A magnetic encoder sits just behind the electromagnetic brake of a robot joint, and the coil's stray field disturbs it. We need a part between the two that keeps the field away. Heights count from the brake's back face.

- Brake: 70 mm across. Three spacers, 5.5 mm across, stand out of it to 0.5, on a 62 circle at 90°, 210° and 330°. An M3 screw runs through each.
- The encoder's ring, 40 mm across, turns on the shaft from 2.0 upward.
- The shaft, 29 mm across, turns through the middle at up to 3,000 rpm.
- The encoder's mounting plate stands on this part with a rim 55 to 69 mm across, clamped by the same screws.
- Dry inside, up to about 85 °C.
- Quantity: 3,000 a year.

Only a magnetic material leads the field aside; aluminium would let a steady field through. Soft galvanised sheet steel does it and needs no further coating for a dry place.

Between the spacers at 0.5 and the ring at 2.0 there is 1.5 mm. A sheet of 1 mm leaves 0.5 mm to the turning ring, and the spacers keep it 0.5 mm off the brake's back.

The disc reaches from a 31 mm bore, 1 mm clear of the shaft all round, to 69 mm outside. That covers nearly the whole brake and gives the mounting plate's rim its full footing. Three 3.4 mm holes take the screws. The outline is flat, so it is laser cut without a tool, then tumbled to take the burrs off the clamped faces.

The model, in CadQuery:

```python
"""Large brake screen. z = 0 is its face toward the brake, 0.5 above the brake's back; z points toward the encoder."""

import cadquery as cq

CLEAR = {2: 2.4, 2.5: 2.9, 3: 3.4, 4: 4.5, 5: 5.5, 6: 6.6, 8: 9, 16: 17.5}
SCREEN_T = 1
SKIRT_W = 7

rear = (30, 42, 7)
bolt_m, bolt_count, bolt_circle, bolt_start = 3, 3, 62, 90
brake_seat = rear[0] - 1

result = (
    cq.Workplane("XY")
    .circle((bolt_circle + SKIRT_W) / 2)
    .circle((brake_seat + 2) / 2)
    .extrude(SCREEN_T)
    .cut(
        cq.Workplane("XY")
        .polarArray(bolt_circle / 2, bolt_start, 360, bolt_count)
        .circle(CLEAR[bolt_m] / 2)
        .extrude(SCREEN_T)
    )
)
```
